- Job: one of two rear skids on which a 5.8 kg underwater vehicle stands, on decks, concrete and the river bed.
- It hangs under a flat 4 mm metal arm. The arm's underside is level, 17 mm above the ground.
- The arm covers 29 mm along the vehicle, centred on the foot, and has two 3.2 mm holes on the centre line, 18 mm apart. 2.9 mm self-tapping screws, 13 mm long, come down through them.
- Worst load: the whole vehicle set down on one foot, 57 N, and dragged forwards or backwards.
- Fresh and salt water, grit. It should add next to no weight under water and leave no scratches on a boat.
- 2,000 a year, from a shop with lathes and mills.

HDPE suits a skid: it slides over grit, is soft enough not to mark a deck, and at about 0.95 g/cm³ weighs nothing under water. At 2,000 simple pieces a year, turning from 25 mm rod avoids a mould.

The foot lies along the direction of travel, 66 mm long. Both ends are rounded down to 8 mm over the last 13 mm, so it rides over edges whether the vehicle is dragged forwards or back.

The arm needs a flat 17 mm above the ground. With the rod's axis at 12.5 mm, the seat is milled 4.5 mm above the axis. It is 30 mm long for a 29 mm arm. The two screws, with 0.15 mm of play round each, let the foot twist by about 1°; the shoulders at the seat's ends touch the arm only at about 2.5°, and catch the foot if the screws give.

Two 2.3 mm pilot holes go 10 mm deep. The screws reach 9 mm past the arm, and over 6 mm of plastic remains below the holes to wear away.

The part in build123d (millimetres):

```python
"""Rear foot. The origin is the middle of the rod's axis, 12.5 mm above the ground; y points down and z aft along the vehicle."""

import math
from build123d import *

AXIS_HEIGHT = 74  # of the vehicle's hull axis above the ground; ARM_TOP is measured up from that axis
PILOT = 2.3
REAR_FOOT_D = 25
REAR_FOOT_LENGTH = 66
REAR_FOOT_SCREWS = (-9, 9)
FOOT_ARM_T = 4
ARM_TOP = -53


def outline(points, plane=Plane.XY):
    """A closed sketch through points; a third number is the radius of the arc that ends there, positive if it turns left."""
    with BuildSketch(plane) as sketch:
        with BuildLine():
            for a, b in zip(points, points[1:] + points[:1]):
                if len(b) == 3:
                    RadiusArc(a[:2], b[:2], -b[2])
                elif math.dist(a[:2], b) > 1e-6:
                    Line(a[:2], b)
        make_face()
    return sketch.sketch


def half_section(outside, inside=None):
    """The sketch of a round piece. Outside and inside are (diameter, z), with z rising."""
    inside = inside or [(0, outside[0][1]), (0, outside[-1][1])]
    return outline([(d / 2, *rest) for d, *rest in outside + inside[::-1]], Plane.XZ)


def plain(at, along, d, depth):
    """A drilled hole."""
    return dict(at=tuple(at), along=tuple(along), d=d, depth=depth)


def drilled(holes):
    """What the drill, the tap and the countersink take out."""
    out = []
    for hole in holes:
        d, depth, wide = hole["d"], hole["depth"], hole.get("tap", hole["d"])
        steps = [(wide, 0)] if "countersink" not in hole else [(hole["countersink"], 0), (wide, (hole["countersink"] - wide) / 2)]
        steps += [(wide, hole["tap_depth"]), (d, hole["tap_depth"])] if "tap" in hole else []
        section = half_section([(steps[0][0], -0.5), *steps, (d, depth), (0, depth + 0.3 * d)])
        out.append(Solid.revolve(section.face(), 360, Axis.Z).moved(Plane(hole["at"], z_dir=hole["along"]).location))
    return out


ARM_UNDER = ARM_TOP - FOOT_ARM_T
REAR_FOOT = [(8, -REAR_FOOT_LENGTH / 2), (REAR_FOOT_D, 13 - REAR_FOOT_LENGTH / 2, 14.5), (REAR_FOOT_D, REAR_FOOT_LENGTH / 2 - 13), (8, REAR_FOOT_LENGTH / 2, 14.5)]
REAR_FOOT_FLAT = (ARM_UNDER + AXIS_HEIGHT - REAR_FOOT_D / 2, 30)  # the seat for its arm: distance from the axis, length
REAR_FOOT_HOLES = [plain((0, -REAR_FOOT_FLAT[0], z), (0, 1, 0), PILOT, 10) for z in REAR_FOOT_SCREWS]

with BuildPart() as part:
    revolve(half_section(REAR_FOOT), Axis.Z)
    with Locations((0, -REAR_FOOT_FLAT[0])):
        Box(REAR_FOOT_D, 10, REAR_FOOT_FLAT[1], align=(Align.CENTER, Align.MAX, Align.CENTER), mode=Mode.SUBTRACT)
    add(drilled(REAR_FOOT_HOLES), mode=Mode.SUBTRACT)

result = part.part
```
